One large nut holds the upper half of a clean-gas valve to its body and is undone for service; it must press a metal seal with 16 kN when tightened to 56 N m, without seizing. Taking the top of the clamped flange as datum, the flange is 23.6 mm wide and 2.5 mm thick with an 18.6 mm shaft above it, the body's 1-20 UNEF stainless thread runs from 3.6 to 13.4 mm below, the body's block begins 16.8 mm below, and a 31.5 mm actuator hangs 12.5 mm above. Nothing may be wider than 35 mm, helium must reach the seal just below the flange for leak testing, and the yearly need is 5,000.

A 1 1/8 inch hexagon, 28.58 mm across flats, leaves 1.5 mm of wall at the flats; 16 kN on the whole section of about 186 mm² is 86 MPa. Its corners are turned down to 31.75 mm, inside the 35 mm limit.

The thread is 10 mm long and engages the body over about 9 mm. Above it a 25.6 mm relief gives the threading tool room to run out and takes the flange. The roof is 4.7 mm thick with a 19 mm bore, 0.4 mm wider than the shaft. The nut is 18.5 mm high, which leaves 3 mm over the block and 7.8 mm under the actuator.

One 1.6 mm hole through a flat, 2.7 mm below the flange's top, lets helium in to the seal.

It is turned from 316 hexagon bar. Stainless on stainless would gall at 16 kN, so it is silver plated.

CAD program (FreeCAD, mm):

```python
"""Bonnet nut, from its mouth upward: the top of the clamped flange meets its roof at 13.8.

Names that end in _Z are heights over the base of the valve's body.
"""

import math
import FreeCAD as App
import Part
from FreeCAD import Vector

EDGE = 0.3  # broken edges
LEAK_D = 1.6  # leak test holes
NECK_D = 25.4
RECESS_Z = 34.4
RING_T = 2.7
RING_BEAD_H = 0.7
CRUSH_GAP = 0.1  # between the body and the seal's ring, which lies under the clamped flange; 16 kN sink the ring's bead by 0.03, so only overtightening closes it
RING_Z = RECESS_Z + CRUSH_GAP - RING_BEAD_H
BONNET_Z = RING_Z + RING_T
FLANGE_T = 2.5
UNION_Z = 25.2
UNION_H = 18.5
UNION_AF = 28.58
UNION_D = 31.75
UNION_ROUND_D, UNION_ROUND_L, UNION_CONE, UNION_BORE, UNION_LEAK_AT = 27.6, 3, 20, 19, 11.1
UNION_RELIEF_D, UNION_THREAD_L = 25.6, 10
UNION_ROOF_AT = BONNET_Z + FLANGE_T - UNION_Z


def half_section(*corners):
    """Half the section of a turned piece, from (diameter, height) pairs."""
    points = [Vector(d / 2, 0, z) for d, z in corners]
    return Part.Face(Part.makePolygon(points + points[:1]))


def rise(d, angle):
    """Height of a cone that widens by d, at this angle to the face."""
    return d / 2 * math.tan(math.radians(angle))


corner = UNION_ROUND_L + rise(UNION_D - UNION_ROUND_D, UNION_CONE)

hex_r = UNION_AF / 2 / math.cos(math.radians(30))
hex_points = [Vector(hex_r * math.cos(math.radians(60 * i)), hex_r * math.sin(math.radians(60 * i)), 0)
              for i in range(6)]
nut = Part.Face(Part.makePolygon(hex_points + hex_points[:1])).extrude(Vector(0, 0, UNION_H))

# round ends, turned corners, thread and relief, with the broken edges
turned = half_section((NECK_D, 0), (UNION_ROUND_D - 2 * EDGE, 0), (UNION_ROUND_D, EDGE),
                      (UNION_ROUND_D, UNION_ROUND_L), (UNION_D, corner),
                      (UNION_D, UNION_H - corner), (UNION_ROUND_D, UNION_H - UNION_ROUND_L),
                      (UNION_ROUND_D, UNION_H - EDGE), (UNION_ROUND_D - 2 * EDGE, UNION_H),
                      (UNION_BORE + 2 * EDGE, UNION_H), (UNION_BORE, UNION_H - EDGE),
                      (UNION_BORE, UNION_ROOF_AT + EDGE), (UNION_BORE + 2 * EDGE, UNION_ROOF_AT),
                      (UNION_RELIEF_D, UNION_ROOF_AT),
                      (UNION_RELIEF_D, UNION_THREAD_L), (NECK_D, UNION_THREAD_L))
nut = nut.common(turned.revolve(Vector(0, 0, 0), Vector(0, 0, 1), 360))

nut = nut.cut(Part.makeCylinder(LEAK_D / 2, UNION_AF / 2, Vector(0, -UNION_AF / 2, UNION_LEAK_AT), Vector(0, 1, 0)))

result = nut
Part.show(result)
```
